Needed: the body of the passive front link in a casting extractor, 40 a year. It joins two round steel bosses, both 92 mm in diameter, with parallel axes 908 mm apart. The lower boss is 135 mm long and turns on a fixed axle; the upper one is 110 mm long and carries a beam. Both are joined to your part for good and are bored afterwards.

Take the lower axis as datum. When the machine strips a casting from the die, it pushes the link sideways, along the pivot axes, and bends it with about 980 N m at the lower boss. Towards the top this falls off. Compression is only about 2 kN. The load comes back with every casting, every 30 s around the clock.

A hose shield of thin sheet is held on the face towards the die, by M5 screws at 130, 345 and 560 mm from the datum. Heat and release spray reach the whole link.

Bending sideways with some twist calls for a closed section, so I take square tube in S355, 70 x 70 x 8 mm with 12 mm corners. Its section modulus is about 33,500 mm³, and 980 N m at the foot gives 29 MPa. That is low on purpose: the highest stress lies at a weld and repeats with each casting.

The tube is sawn, and both ends are coped with a 92 mm hole saw so that they wrap round the bosses. This gives a long weld and sets the distance between the axes. At the lower end the two coped edges are ground to a 6 mm bevel, so the weld goes right through the wall where the moment is greatest. The upper end carries much less and gets no bevel.

The 8 mm wall is thick enough to tap, so the shield's three M5 screws go straight into it and need no nuts inside a closed tube.

The model, in FreeCAD:

```python
"""Front tube. Along x from the lower pivot, coped to both bosses."""

import math
import FreeCAD as App
import Part
from FreeCAD import Vector

MAIN = (-10, 1055)  # main shaft: x, z
FRONT = (342, 650)  # lower pivot of the front link
REAR_LINK, REAR_ANGLE = 610, 106
BEAM_TILT = 13  # nose down
FORK = (370, -15)  # front fork from the rear fork: along the beam, square to it
BOSS_D = 92
FRONT_TUBE, TUBE_BEVEL = (70, 8, 12), 6  # side, wall, corner; the lower end is bevelled and welded right through
SHIELD_SCREW_X = (130, 345, 560)
BOSS_R = BOSS_D / 2


def polar(centre, radius, degrees):
    return (centre[0] + radius * math.cos(math.radians(degrees)), centre[1] + radius * math.sin(math.radians(degrees)))


def heading(a, b):
    return math.degrees(math.atan2(b[1] - a[1], b[0] - a[0]))


def turned_by(centre, point, degrees):
    return polar(centre, math.hypot(*point), degrees + heading((0, 0), point))


REAR_FORK = polar(MAIN, REAR_LINK, REAR_ANGLE)
FRONT_FORK = turned_by(REAR_FORK, FORK, -BEAM_TILT)
FRONT_LINK = math.dist(FRONT, FRONT_FORK)
UP = Vector(0, 0, 1)
DOWN = Vector(0, 0, -1)


def rounded_bar(length, width, height, corner):
    """Bar along x with its four long edges rounded."""
    bar = Part.makeBox(length, width, height, Vector(0, -width / 2, -height / 2))
    long_edges = [e for e in bar.Edges if abs(e.Vertexes[0].X - e.Vertexes[1].X) > length / 2]
    return bar.makeFillet(corner, long_edges)


def box_section(length, width, height, wall, corner):
    outer = rounded_bar(length, width, height, corner)
    return outer.cut(rounded_bar(length, width - 2 * wall, height - 2 * wall, corner - wall))


side, wall, corner = FRONT_TUBE
# from pivot to pivot; the copes trim both ends
tube = box_section(FRONT_LINK, side, side, wall, corner)
for x in (0, FRONT_LINK):
    tube = tube.cut(Part.makeCylinder(BOSS_R, side, Vector(x, 0, -side / 2)))
for way in (UP, DOWN):
    tube = tube.cut(Part.makeCone(BOSS_R, BOSS_R + TUBE_BEVEL, TUBE_BEVEL, way * (side / 2 - TUBE_BEVEL), way))
for x in SHIELD_SCREW_X:
    tube = tube.cut(Part.makeCylinder(5 / 2, wall, Vector(x, -side / 2, 0), Vector(0, 1, 0)))  # M5

result = tube.removeSplitter()
Part.show(result)
```
